Part-way along a drone's spray boom, the tube changes size. A joint is needed that keeps both tubes in line for good.

Taking the joint's middle as zero:
- A 14 mm tube comes from the inboard side and a 12 mm tube from the outboard side. Each should stop 1 mm from the middle.
- A 20 N push at the tip, 905 mm further out, bends the joint with 18 N m in any direction.
- No play, or the tip droops.
- A hose passes alongside; its near side is 12.5 mm from the axis.
- It is never taken apart.
- Weather and crop chemicals.
- Quantity: 200 a year.

Since it never comes apart, both tubes are bonded in and no bolt hole weakens them. I turn the sleeve from 6061 bar, 50 mm long, and bore it from each end. It is anodised before bonding, against weather and crop chemicals.

The sockets are 14.2 and 12.2 mm, which leaves 0.1 mm a side for adhesive, and 24 mm deep, twice the smaller tube's diameter. A 2 mm web between them is the stop for both tubes, so the boom's length needs no measuring at assembly. The web has an 8 mm hole. Until the adhesive has set, the play lets either tube tilt by 0.2 mm in 24, which is about 8 mm at the tip, so both are bonded in a straight jig.

Outside it is 18 mm. The thinner wall, round the larger tube, is 1.9 mm; 18 N m gives about 51 MPa there even if the sleeve carries it alone. A 23 mm band, 16 mm wide, runs round the middle and clears the hose by 1 mm.

CAD program (OpenSCAD, mm):

```openscad
// Boom coupler. The inner boom is bonded in from -z and the outer from +z.

$fn = 96;

EDGE = 0.5;  // lead-in chamfers
TUBE_PLAY = 0.2;  // of a drawn tube in a machined bore
INNER_D = 14;
OUTER_D = 12;
COUPLER_D = 18;
COUPLER_L = 50;
COUPLER_WEB = 2;
COUPLER_WAY = 8;
COUPLER_BAND_D = 23;
COUPLER_BAND_L = 16;

end = COUPLER_L / 2;
web = COUPLER_WEB / 2;
way = COUPLER_WAY / 2;
big = (INNER_D + TUBE_PLAY) / 2;
small = (OUTER_D + TUBE_PLAY) / 2;

// The outside as (r, z), from one end up onto the band.
function coupler_flank(side) =
    let (r = COUPLER_D / 2, band_r = COUPLER_BAND_D / 2, band_z = COUPLER_BAND_L / 2)
    [
        [r - EDGE, side * end],
        [r, side * (end - EDGE)],
        [r, side * band_z],
        [band_r - 1, side * band_z],
        [band_r, side * (band_z - 1)]
    ];

function reversed(points) = [for (i = [len(points) - 1 : -1 : 0]) points[i]];

module coupler() {
    rotate_extrude()
        polygon(concat(
            coupler_flank(-1),
            reversed(coupler_flank(1)),
            [
                [small + EDGE, end],
                [small, end - EDGE],
                [small, web],
                [way, web],
                [way, -web],
                [big, -web],
                [big, EDGE - end],
                [big + EDGE, -end]
            ]
        ));
}

coupler();
```
